- One of two identical halves that make up the trailing caster roller of a robotic mower.
- Datum: roller axis, and the middle plane where the halves meet.
- Turns on a fixed steel leg 8 mm across, 35 mm above the lawn.
- On each side a washer, 16 mm across and 1.6 mm thick, begins 9.8 mm from the middle plane, with a retaining clip behind it.
- The bent leg passes 23 mm from the middle plane on one side.
- The whole roller carries 18 N, plus knocks, at about 100 rpm. It swivels on the spot and should not tear the turf.
- Mud, sand and water, no greasing. The owner takes the roller off to clean it.
- 80,000 halves a year.

Bearings would only collect sand here. At 18 N and 100 rpm the bore slides at 0.04 m/s under about 0.15 MPa, so polypropylene runs straight on the steel leg with 0.3 mm of play.

A solid roller 70 mm across would sink and warp as it cooled. Each half is therefore a shell with 2.8 mm walls and six ribs from hub to tread, open toward the middle plane. Both halves come from one mould and are welded face to face on a hot plate, which shuts the hollow against mud. A 2 mm pin on one side of the axis and a hole on the other line up any two halves.

The roller is 24 mm wide. Its tread falls by 0.8 mm toward the side and ends in an 8 mm radius, so it turns on the spot without cutting in. The hub stops at 9.5 mm, in a recess that takes the washer and leaves 0.3 mm of end play on each side.

The weld squeezes a bead of about 1 mm into the bore. A plain bore would leave the leg only 0.27 mm of room all round there, and the roller would not go onto its leg, so the bore widens to 11 mm across over the last 2 mm before the joint. That leaves 0.5 mm between bead and leg, and thins the hub's wall to about 1.5 mm at the weld. A like bead stands up round the middle of the tread, where it would cut into the turf as the roller swivels, so it is trimmed off after welding. The plate also melts about 0.5 mm off each half, which would leave a roller moulded to its finished width 23 mm wide, with 0.8 mm of end play on each side. Rim and hub therefore each stand 0.5 mm further out at the joint, while the bosses round pin and hole end at the middle plane and stop the halves there. The hot plate has a 6 mm hole right through it at each pin, which also clears the 4.4 mm bosses on both sides, or it would melt the pins away and soften the stops.

CAD program (FreeCAD, mm):

```python
"""Roller half."""

import math
import FreeCAD as App
import Part
from FreeCAD import Vector

ROLLER_R = 35
ROLLER_W = 24
STEM_D = 8
ROLLER_HUB = 9.5
WELD_MELT = 0.5  # what the hot plate melts off rim and hub
WELD_MOUTH_D = 11  # the bore at the joint, with room for the weld's bead


def polar(radius, angle):
    return Vector(radius * math.cos(math.radians(angle)), radius * math.sin(math.radians(angle)), 0)


def lean(z0, z1, draft):
    return abs(z1 - z0) * math.tan(math.radians(draft))


def peg(d, z0, z1, draft, x=0, y=0):
    """A round peg or hole that has the diameter d at z0 and narrows toward z1."""
    return Part.makeCone(d / 2, d / 2 - lean(z0, z1, draft), abs(z1 - z0), Vector(x, y, z0), Vector(0, 0, z1 - z0))


def section(points):
    """A half section (radius, z) to revolve; a third number rounds that corner."""
    corners, marks, edges = [Vector(p[0], 0, p[1]) for p in points], [], []
    for k, p in enumerate(corners):
        if len(points[k]) < 3:
            marks.append((p, p))
            continue
        r = points[k][2]
        a = (corners[k - 1] - p).normalize()
        b = (corners[(k + 1) % len(corners)] - p).normalize()
        half = a.getAngle(b) / 2
        start, end = p + a * (r / math.tan(half)), p + b * (r / math.tan(half))
        mid = p + (a + b).normalize() * (r / math.sin(half) - r)
        marks.append((start, mid, end))
    for mark, following in zip(marks, marks[1:] + marks[:1]):
        if len(mark) == 3:
            edges.append(Part.Arc(*mark).toShape())
        edges.append(Part.LineSegment(mark[-1], following[0]).toShape())
    return Part.Face(Part.Wire(edges))


def spun(points):
    return section(points).revolve(Vector(0, 0, 0), Vector(0, 0, 1), 360)


def rib(a, b, root, tip, thickness=1.8):
    """A rib from a to b, as thick as given at its tip."""
    along = (b - a).normalize()
    side = Vector(-along.y, along.x, 0)
    ends = []
    for z, grow in ((tip, 0), (root, lean(tip, root, 0.6))):
        up = Vector(0, 0, z)
        start, end = a - along * grow + up, b + along * grow + up
        across = side * (thickness / 2 + grow)
        ends.append(Part.makePolygon([start - across, end - across, end + across, start + across, start - across]))
    return Part.makeLoft(ends, True, True)


r, side, bore, t = ROLLER_R, ROLLER_W / 2, STEM_D / 2 + 0.15, 2.8
outside = [(bore + 0.12, -WELD_MELT), (bore, ROLLER_HUB), (8, ROLLER_HUB), (9.5, side), (r - 0.8, side, 8), (r, -WELD_MELT)]
inside = [(r - t, -WELD_MELT), (r - t - 0.6, side - t, 5.5), (11, side - t), (9.5, ROLLER_HUB - t), (bore + t + 0.2, ROLLER_HUB - t), (bore + t, -WELD_MELT)]
half = spun(outside + inside)
envelope = spun([(0, 0)] + outside[1:])
ribs = [rib(polar(bore + 2, a), polar(r - 2.5, a), ROLLER_HUB - 0.1, 0.5, 1.5).common(envelope) for a in range(30, 360, 60)]
half = half.multiFuse(ribs).removeSplitter()
half = half.cut(peg(WELD_MOUTH_D, -WELD_MELT, 2, 1))
# a pin and a hole locate the two halves for welding; their bosses meet at the finished width
half = half.multiFuse([peg(4.4, 0, side - 1, -1, y=y) for y in (22, -22)]).removeSplitter()
half = half.fuse(peg(2, 0, -2.5, 2, y=22)).removeSplitter()
half = half.cut(peg(2.1, 0, 6, 1, y=-22))

result = half
Part.show(result)
```
